A gripper's jaw is a plastic bar, 130 x 28 mm at its back, that holds paper by vacuum. It needs a mount to the lever that swings it. The mount also brings in the vacuum, 0.5 bar below atmosphere.

Datum: centre of the bar's back, X along the bar, Y toward the pivot, in mm. The bar takes M8 screws at X = ±38 and 3 mm dowels at (±52, 5), in holes 5 deep; the one at X = +52 is a slot, 4.5 long in X, since the plastic grows with heat. In its back is an open chamber, 57.5 x 19.5, with an O-ring groove round it, 63.5 x 25.5 outside, which the mount must close. A G1/4 elbow enters at the centre, secured by a nut in the chamber.

The lever's edge, 15 wide, lies in the same plane and is flat from Y = 29 to 55. It takes M5 screws at Y = 49.5 and 37.5 and 3 mm dowels at Y = 43.5 and 32, also in 5 deep holes.

The bar sees 40 N square to its face. After a change of bar the alignment must return by itself. Two per gripper, 240 a year.

Bar and lever share one plane, so a flat plate does everything: mount, locator and lid of the vacuum chamber. It is laser cut from S235. Dowel seats, screw holes and the G1/4 thread follow in one set-up, so both pairs of dowels are true to each other.

Four millimetres is chosen for strength and thread. At the lever's end the load gives 40 × 29 = 1,160 N mm; if only 40 mm of the width works, that is 11 MPa. The G1/4 thread gets three turns, and the nut behind it locks the elbow. Dowels 8 mm long sit half in the plate and reach 4 mm into the 5 mm holes.

All four dowels are pressed into the plate, so a new bar drops onto its place without setting. The bar's pair lies 5 mm off the middle, which lets it fit one way round only.

The plate is 120 × 68.5 mm and covers the whole O-ring. Its two upper corners are cut off by 20 × 16 mm.

The part in build123d (millimetres):

```python
"""Jaw carrier."""

import math
from build123d import *

LEAD_IN = 0.3
CLEARANCE = {3: 3.4, 5: 5.5, 6: 6.6, 8: 9}  # holes for metric screws
CARRIER_SCREWS = (53.5, 65.5)
DOWEL_D = 3
DOWEL_PRESS = 0.03
DOWEL_SEAT_D = DOWEL_D - DOWEL_PRESS
LEVER_DOWELS = (59.5, 71)
JAW_DOWEL_PITCH = 104
JAW_DOWEL_Y = 5  # off the middle, so that a jaw fits its carrier one way round only
CARRIER_T, CARRIER_W, CARRIER_TOP, CARRIER_CORNER = 4, 120, 48.5, (20, 16)
JAW_AT = 103
JAW_H = 28
JAW_R = 2
JAW_BOLT_PITCH = 76
G14_D = 13.157


def polar(radius, angle, centre=(0, 0)):
    return (centre[0] + radius * math.cos(math.radians(angle)), centre[1] + radius * math.sin(math.radians(angle)))


def pair(pitch, centre=(0, 0), angle=0):
    return [polar(side * pitch / 2, angle, centre) for side in (-1, 1)]


JAW_DOWELS = pair(JAW_DOWEL_PITCH, (0, JAW_DOWEL_Y))
CARRIER_DOWELS = [(0, JAW_AT - y) for y in LEVER_DOWELS] + JAW_DOWELS


def carrier_outline():
    """X runs along the jaw and Y toward the pivot, from the elbow's axis."""
    half, top, bottom = CARRIER_W / 2, JAW_AT - CARRIER_TOP, -JAW_H / 2
    across, down = CARRIER_CORNER
    with BuildSketch(mode=Mode.PRIVATE) as outline:
        Polygon((-half, bottom), (half, bottom), (half, top - down), (half - across, top), (across - half, top), (-half, top - down), align=None)
        fillet(outline.vertices(), JAW_R)
        with Locations(*pair(JAW_BOLT_PITCH)):
            Circle(CLEARANCE[8] / 2, mode=Mode.SUBTRACT)
    return outline.sketch


with BuildPart() as carrier:
    extrude(carrier_outline(), CARRIER_T)
    Hole(G14_D / 2)
    with Locations(*[(0, JAW_AT - y) for y in CARRIER_SCREWS]):
        Hole(CLEARANCE[5] / 2)
    with Locations(*[(*at, CARRIER_T) for at in CARRIER_DOWELS]):
        CounterSinkHole(DOWEL_SEAT_D / 2, DOWEL_SEAT_D / 2 + LEAD_IN, counter_sink_angle=90)

result = carrier.part
```
